This is the moving half of a tube gripper: a spring closes it, a solenoid pushes it 4 mm forwards to open, and 150 are needed a year. With the gripper closed, y counts forwards from the plane where it meets the fixed half, z from its lower edge and x from the middle. It carries two 1.5 mm wires at x = ±3.6, y = 2.5 that hang 20 mm below the edge and press a tube with 5.6 N. It rides on a guide block 17 mm wide, centred at x = -10, y = -9.5, whose top lies at z = 19 with M2 threads at ±6 and ±4 mm; block and rail reach forwards past y = 0, between z = 11 and 19. The solenoid's M3 plunger pushes with 12 N at x = 0, z = 41. The spring, 6 mm across, presses rearwards round a fixed 4 mm pin at x = 10, z = 15.5.

Wires, spring, plunger and guide act at four different places, so the jaw is one milled piece of 6061 rather than a stack of brackets.

Its main part is an 8 mm plate in front of the closing plane. A 4 mm shelf runs back from it over the guide block and is held by four M2 screws. An opening 8.5 mm high, from the left edge, lets block and rail pass through the plate.

A 10 mm wide upright reaches the plunger. The 12 N act 18 mm above the plate: 216 N mm on 107 mm³ is 2 MPa. The plunger's hole is 4.2 mm for its M3 thread, so the plunger finds its own line before it is nutted fast and can't jam.

The pin has a 4.6 mm hole, so only the guide steers the jaw, and the spring seats on the flat round it. The wires stand in blind holes 8 mm deep and are clamped by set screws from the sides.

The part in build123d (millimetres):

```python
"""Jaw. Holds the two moving fingers; its shelf lies on the guide's block, and the solenoid pushes its upright.

Drawn in its place on the machine's head, whose middle plane is x = 0: the closing plane is y = 117.25 (PARTING), and the lower edge is z = 197 (SLIDE_LOW).
"""

import math
from build123d import *

SIDES = (-1, 1)
UP = (0, 0, 1)
DOWN = (0, 0, -1)
FORE = (0, 1, 0)
PITCH = {2: 0.4, 2.5: 0.45, 3: 0.5, 4: 0.7, 5: 0.8}  # ISO metric coarse
CLEAR = {2: 2.4, 2.5: 2.9, 3: 3.4, 4: 4.5, 5: 5.5}
READER_Y = 118
SLIDE_LOW = 197
GRIP_Y = READER_Y
FINGER_D = 1.5
FINGER_L = 28
FINGER_TIP = 177
FINGER_X = 3.6
FIXED_ROW = GRIP_Y - 3.25
JAW_ROW = GRIP_Y + 1.75
PARTING = (FIXED_ROW + JAW_ROW) / 2
NOSE_HALF, NOSE_TOP, JAW_T, SET_Z = 14, 208, 8, 200
GRIP_RAIL_X = -10
GRIP_BLOCK_Y, GRIP_BLOCK_W, GRIP_BLOCK_H, GRIP_BLOCK_HOLES = 107.75, 17, 8, [(x * 6, y * 4) for x in SIDES for y in SIDES]  # MGN7C
SHELF_Z, SHELF_T, SHELF_REAR = NOSE_TOP + GRIP_BLOCK_H, 4, 101
GUIDE_AT = (10, 212.5)
GUIDE_D = 4
SOLENOID_Z = 238
CUT = Mode.SUBTRACT
HANGING = (Align.CENTER, Align.CENTER, Align.MAX)


def into(spot, way):
    """The place of a hole or screw that enters at spot and runs that way."""
    return Location(Plane(spot, z_dir=-Vector(way)))


def slab(xs, ys, zs, mode=Mode.ADD):
    """A box between two faces on each axis."""
    with Locations((min(xs), min(ys), min(zs))):
        Box(*(abs(b - a) for a, b in (xs, ys, zs)), align=Align.MIN, mode=mode)


def rod(spots, way, d, length, mode=Mode.ADD):
    with Locations(*[into(spot, way) for spot in spots]):
        Cylinder(d / 2, length, align=HANGING, mode=mode)


def drilled(spots, way, d, depth, mouth=0):
    """Holes, with a 90 degree countersink out to the diameter mouth."""
    rod(spots, way, d, depth, CUT)
    if mouth:
        with Locations(*[into(spot, way) for spot in spots]):
            Cone(d / 2, mouth / 2, (mouth - d) / 2, align=HANGING, mode=CUT)


def tapped(spots, way, d, depth):
    """Blind threads; the core hole runs three pitches deeper."""
    drilled(spots, way, d - PITCH[d], depth + 3 * PITCH[d])
    drilled(spots, way, d, depth)


def across(y):
    """A sketch plane with x and z as its axes; its extrusions run to the rear."""
    return Plane.XZ.offset(-y)


def corners(sketch, *points):
    """The sketch's vertices at these points."""
    return [v for v in sketch.vertices() if any(math.dist((v.X, v.Y), p) < 0.01 for p in points)]


def finger_holes(y):
    drilled([(s * FINGER_X, y, SLIDE_LOW) for s in SIDES], UP, FINGER_D + 0.05, FINGER_TIP + FINGER_L - SLIDE_LOW)
    for s in SIDES:
        tapped([(s * NOSE_HALF, y, SET_Z)], (-s, 0, 0), 2.5, NOSE_HALF - FINGER_X)


left, right, low, top = GRIP_RAIL_X - GRIP_BLOCK_W / 2, GRIP_RAIL_X + GRIP_BLOCK_W / 2, NOSE_TOP - 0.5, SHELF_Z + SHELF_T
with BuildPart() as jaw:
    with BuildSketch(across(PARTING + JAW_T)) as face:
        Polygon((-NOSE_HALF, SLIDE_LOW), (NOSE_HALF, SLIDE_LOW), (NOSE_HALF, top), (left, top), (left, SHELF_Z), (-NOSE_HALF, SHELF_Z), align=None)
        with Locations((0, (top + SOLENOID_Z) / 2)):
            SlotCenterToCenter(SOLENOID_Z - top, 10, rotation=90)
        fillet(corners(face, (-5, top), (5, top)), 3.2)
        with Locations((left, (low + SHELF_Z) / 2)):
            SlotCenterToCenter(2 * GRIP_BLOCK_W, SHELF_Z - low, mode=CUT)  # passes rail and block
    extrude(amount=JAW_T)
    slab((left, right), (SHELF_REAR, PARTING), (SHELF_Z, top))
    drilled([(GRIP_RAIL_X + x, GRIP_BLOCK_Y + y, top) for x, y in GRIP_BLOCK_HOLES], DOWN, CLEAR[2], SHELF_T)
    drilled([(GUIDE_AT[0], PARTING, GUIDE_AT[1])], FORE, GUIDE_D + 0.6, JAW_T)
    drilled([(0, PARTING, SOLENOID_Z)], FORE, 4.2, JAW_T)  # the plunger finds its own line, and is then nutted fast
    finger_holes(JAW_ROW)

result = jaw.part
```
